- Seat for a lifting cylinder that hangs through the deck of a transfer cart. Datum: the cylinder's axis.
- Cylinder: flange 180 mm across and 17 thick, six M12 x 30 bolts on a 145 circle, spigot 100 mm across and 15 long below the flange.
- It presses down with up to 50 kN in use, and 56 kN at the relief valve.
- Underneath is a level deck sheet, only 8 mm thick, with a 106 mm hole. Two upright beam webs support it, 70 to 80 mm from the axis on one side and 90 to 100 on the other. So do two upright cross plates between the webs, 8 mm thick and 66 to 74 from the axis, one each way along the cart.
- Workshop dust and some oil.
- Two per cart, 60 a year.

An 8 mm sheet is too thin for M12 threads and would sag under 56 kN between the webs. So I put a thick ring on it that reaches both.

The farther web starts 90 from the axis, just where the cylinder's flange ends. A ring of 195 diameter reaches 97.5 and lies over most of that web's thickness, so it rests there too. The nearer web and the cross plates stand right under the flange and take the load straight down; toward the farther web the ring carries it across. The bore is 101, an easy fit for the spigot.

The ring is 15 thick, as long as the spigot. The bolts pass 17 of flange and find 13 of thread, more than one diameter. They only hold the cylinder in place, as the load presses it down.

It is laser cut from S235 and welded to the deck, then drilled and tapped so that heat can't spoil the threads. The 10.2 mm drill goes 19 deep, 4 into the sheet, so that the tap's lead runs out below the bolts.

CAD program (build123d, mm):

```python
"""Cylinder seat."""

import math
from build123d import *

CYLINDER_PCD = 145
SEAT_RING_D, SEAT_RING_T, SPIGOT_HOLE = 195, 15, 100


def polar(radius, degrees):
    return radius * math.cos(math.radians(degrees)), radius * math.sin(math.radians(degrees))


def holes(points, diameter):
    """Round holes in the open sketch."""
    add([Pos(*p) * Face(Wire.make_circle(diameter / 2)) for p in points], mode=Mode.SUBTRACT)


CYLINDER_BOLTS = [polar(CYLINDER_PCD / 2, 60 * k) for k in range(6)]

with BuildPart() as ring:
    with BuildSketch():
        Circle(SEAT_RING_D / 2)
        holes([(0, 0)], SPIGOT_HOLE + 1)
        holes(CYLINDER_BOLTS, 12)
    extrude(amount=SEAT_RING_T)

result = ring.part
```
